A patient hoist hangs from a trolley that runs between two parallel beams. Design the beam; 60 a year, two per machine. y is from the tower's front face (minus is forward), z from the floor, in mm.

- Welded on two steel flanges, each 60 mm long in y, centred at y 190 and 608, top at z 2192.
- Reaches forward to y -1690. Rear limit y 638.
- Carries half of 1,367 N, as far out as y -1330.
- Cover sheets lie on top at z 2312, with M4 screws at y 560, 60, -60, -850 and -1640, and underneath at z 2192, with M4 screws at y -640 and -1640.
- Two 20 mm axles cross it: a rope sheave's at y 270, z 2242 (1,200 N), and an actuator's at y 185, z 2224.5 (1,750 N along y).
- Centred 100 mm from the machine's middle; the inner 70 mm stay free for the trolley and its tracks, which are welded to the beam's inner wall.

The cover sheets fix the height at 120 mm, and the trolley leaves 30 mm inward of the centre line, so I take a standard 60 x 120 x 3 tube, 2,320 mm long. S235 welds readily to the flanges.

The worst section is at the front flange's edge, 1.49 m behind the load: 683.5 N x 1.49 m = 1,018 N m over 32,000 mm³ is 32 MPa. A pair of beams sags 2 to 3 mm at the load. Stiffness matters more than strength here, so stronger steel would gain nothing.

The 3 mm wall would give an M4 screw only four turns of thread, so the screws get rivet nuts in 6 mm holes, five on top and two below, all on the centre line. The axle holes are 20.5 mm and go through both walls. The actuator pulls midway between the beams and its axle has play in the holes, so the inner wall alone takes the 1,750 N: on 3 x 20 mm that is 29 MPa, which S235 bears easily. Both holes lie over or behind the front flange and away from the top and bottom walls, so they cost little strength.

The model, in CadQuery:

```python
"""Boom beam. x and z are from the tube's own middle, which lies 2,252 mm above the floor; y is from the tower's front face."""

import cadquery as cq

RIVET_NUT = {4: (6, 9), 5: (7, 10), 6: (9, 12), 8: (11, 14)}  # hole, and length as set
AXLE_FLATS = 15
TOWER_Z = (152, 2314)
PANEL_T = 2
BOOM_Z = 2190
BOOM_BEAM, BOOM_BEAM_Y = (60, 120, 3), (-1690, 630)
BOOM_MID = BOOM_Z + PANEL_T + BOOM_BEAM[1] / 2
SHEAVE_D = 125
SHEAVE_RIM = SHEAVE_D + 9
HEAD_SHEAVE_Y = 270
SHEAVE_GAP = 3
SHEAVE_Z = TOWER_Z[1] - PANEL_T - SHEAVE_GAP - SHEAVE_RIM / 2
TROLLEY_T = 20
TRACK_Z = SHEAVE_Z - (AXLE_FLATS + TROLLEY_T) / 2
RAM_PIN_Y = 185

ROOF_SCREWS = (60, 560)
LID_SCREWS = (-60, -850, -1640)
SOFFIT_SCREWS = (-640, -1640)


def span(pair):
    return pair[1] - pair[0]


def box_tube(section, y, length):
    """A tube that runs forward, toward minus y."""
    width, height, wall = section
    plane = cq.Workplane("XZ", origin=(0, y, 0))
    outer = plane.rect(width, height).extrude(length).edges("|Y").fillet(1.5 * wall)
    inner = plane.rect(width - 2 * wall, height - 2 * wall).extrude(length).edges("|Y").fillet(0.5 * wall)
    return outer.cut(inner)


def rivet_holes(ys, z, depth):
    """Holes for the rivet nuts that take screws in a wall too thin to tap."""
    return cq.Workplane("XY", origin=(0, 0, z)).pushPoints([(0, y) for y in ys]).circle(RIVET_NUT[4][0] / 2).extrude(depth)


BOOM_AXLES = ((HEAD_SHEAVE_Y, SHEAVE_Z), (RAM_PIN_Y, TRACK_Z))  # head sheave and trolley drive

width, height, wall = BOOM_BEAM
axle_holes = (
    cq.Workplane("YZ", origin=(-width / 2, 0, 0))
    .pushPoints([(y, z - BOOM_MID) for y, z in BOOM_AXLES])
    .circle(20.5 / 2)
    .extrude(width)
)
beam = (
    box_tube(BOOM_BEAM, BOOM_BEAM_Y[1], span(BOOM_BEAM_Y))
    .cut(rivet_holes(ROOF_SCREWS + LID_SCREWS, height / 2, -(wall + 0.5)))
    .cut(rivet_holes(SOFFIT_SCREWS, -height / 2, wall + 0.5))
    .cut(axle_holes)
)

result = beam
```
